Users of our pillar drill set hole depth by turning a ring on the feed shaft and locking it with a wing knob, M8. Design that ring, with its scale.

Distances run outward from the face of the head's boss. The feed shaft, 30 mm, passes through. From 8 to 24.5 mm it is surrounded by the handle hub's drum, 39.95 mm across, on which the ring turns and locks; the hub's flange follows at 24.5. The drum has a sunk track for the knob's stud, centred at 18 mm. A fixed 5 mm pin stands 5 mm out of the boss, 22 mm straight below the axis, and must stop the ring.

Full feed is 60 mm in 269.6 degrees. At the stop the lock must hold 12.75 N m, set by fingers alone. A pointer's tip stands 31.6 mm in front of the axis. Oil and chips reach the ring. Quantity: 5,000 a year.

The hard part is holding 12.75 N m with a finger-tight screw on a smooth drum.

- **Grip:** the 40 mm bore is relieved by 0.75 mm opposite the stud. The drum then wedges between two edges, as in a vee of 32 degrees, and each edge presses with 1 / (2 sin 16°) = 1.8 times the stud's force. The grip still has to be tested.
- **Thread:** the wall is 10 mm thick at the stud, all of it M8 thread.
- **Stop:** a groove 6 mm wide and 6 mm deep curves round the inner face. With the 5 mm pin in it, the ring can turn 269.6 degrees, the full 60 mm. The pin takes 12.75 / 0.022 = 580 N.
- **Scale:** a tick for every 2 mm of feed, 4.6 mm apart on a 59 mm band, and a longer one every 10 mm.

It is turned from 6061-T6 tube, which saves boring out a solid bar. Groove, ticks and relief are milled. At 60 mm across, it stays inside the pointer.

CAD program (CadQuery, mm):

```python
"""Depth ring, as it stands with the feed at rest and set for full depth.

z runs outward from the ring's inner face, 0.3 from the boss; x points forward to the pointer, y down to the stop pin.
RING_X, RING_KNOB_X and HUB_X count from the head's middle, 42 inside the boss's face.
"""

import math
import cadquery as cq

STROKE = 60
MODULE = 1.5
PINION_TEETH = 17
PINION_R = PINION_TEETH * MODULE / 2
FEED_TURN = math.degrees(STROKE / PINION_R)
RING_D, RING_X, RING_L, STOP_R, STOP_PIN_D = 60, 42.3, 24, 22, 5
RING_GROOVE, RING_TICKS, TICK_D, TICK_DEEP = (6, 6), ((2, 4), (10, 8)), 2, 0.2  # ticks: millimetres of feed between them, and their length
RING_SPARE = math.degrees((RING_GROOVE[0] - STOP_PIN_D) / 2 / STOP_R)
RING_ARC = (90 - FEED_TURN + RING_SPARE, 90 - RING_SPARE)
RING_KNOB_X = 60
RING_SCALE_D, RING_SCALE_L = 59, 9
HUB_X = 66.5
DRUM_D = 40
DRUM_L = 16.5
DRUM_BORE = 31
RING_VEE_D, RING_VEE_OFF = 39.5, 1  # opposite the stud the ring's bore is relieved, so that it wedges on the drum as a vee of 32 degrees
RING_WEB = HUB_X - DRUM_L - RING_X - 0.5


def polar(radius, angle):
    return radius * math.cos(math.radians(angle)), radius * math.sin(math.radians(angle))


def ring_blank():
    r, band, bore, seat = RING_D / 2, RING_SCALE_D / 2, DRUM_BORE / 2, DRUM_D / 2
    return (
        cq.Workplane("XZ")
        .moveTo(bore, 0.5)
        .lineTo(bore + 0.5, 0)
        .lineTo(band - 0.5, 0)
        .lineTo(band, 0.5)
        .lineTo(band, RING_SCALE_L)
        .lineTo(r, RING_SCALE_L + r - band)
        .lineTo(r, RING_L - 1.5)
        .tangentArcPoint((r - 1.5, RING_L), relative=False)
        .lineTo(seat, RING_L)
        .lineTo(seat, RING_WEB)
        .lineTo(bore, RING_WEB)
        .close()
        .revolve(360, (0, 0, 0), (0, 1, 0))
    )


def stop_groove():
    """The stop pin runs in this groove."""
    start, end = RING_ARC
    middle = (start + end) / 2
    inner, outer = STOP_R - RING_GROOVE[0] / 2, STOP_R + RING_GROOVE[0] / 2
    return (
        cq.Workplane("XY")
        .moveTo(*polar(outer, start))
        .threePointArc(polar(outer, middle), polar(outer, end))
        .tangentArcPoint(polar(inner, end), relative=False)
        .threePointArc(polar(inner, middle), polar(inner, start))
        .tangentArcPoint(polar(outer, start), relative=False)
        .close()
        .extrude(RING_GROOVE[1])
    )


vee = cq.Workplane("XY", origin=(0, -RING_VEE_OFF, RING_WEB)).circle(RING_VEE_D / 2).extrude(RING_L - RING_WEB)
stud_hole = cq.Workplane("XZ", origin=(0, 0, RING_KNOB_X - RING_X)).circle(8 / 2).extrude(-RING_D)  # M8

ring = ring_blank().cut(stop_groove()).cut(vee).cut(stud_hole)
for step, length in RING_TICKS:
    ticks = (
        cq.Workplane("XY")
        .polarArray((RING_SCALE_D + TICK_D) / 2 - TICK_DEEP, -FEED_TURN, FEED_TURN, STROKE // step + 1)
        .circle(TICK_D / 2)
        .extrude(length)
    )
    ring = ring.cut(ticks)

result = ring
```
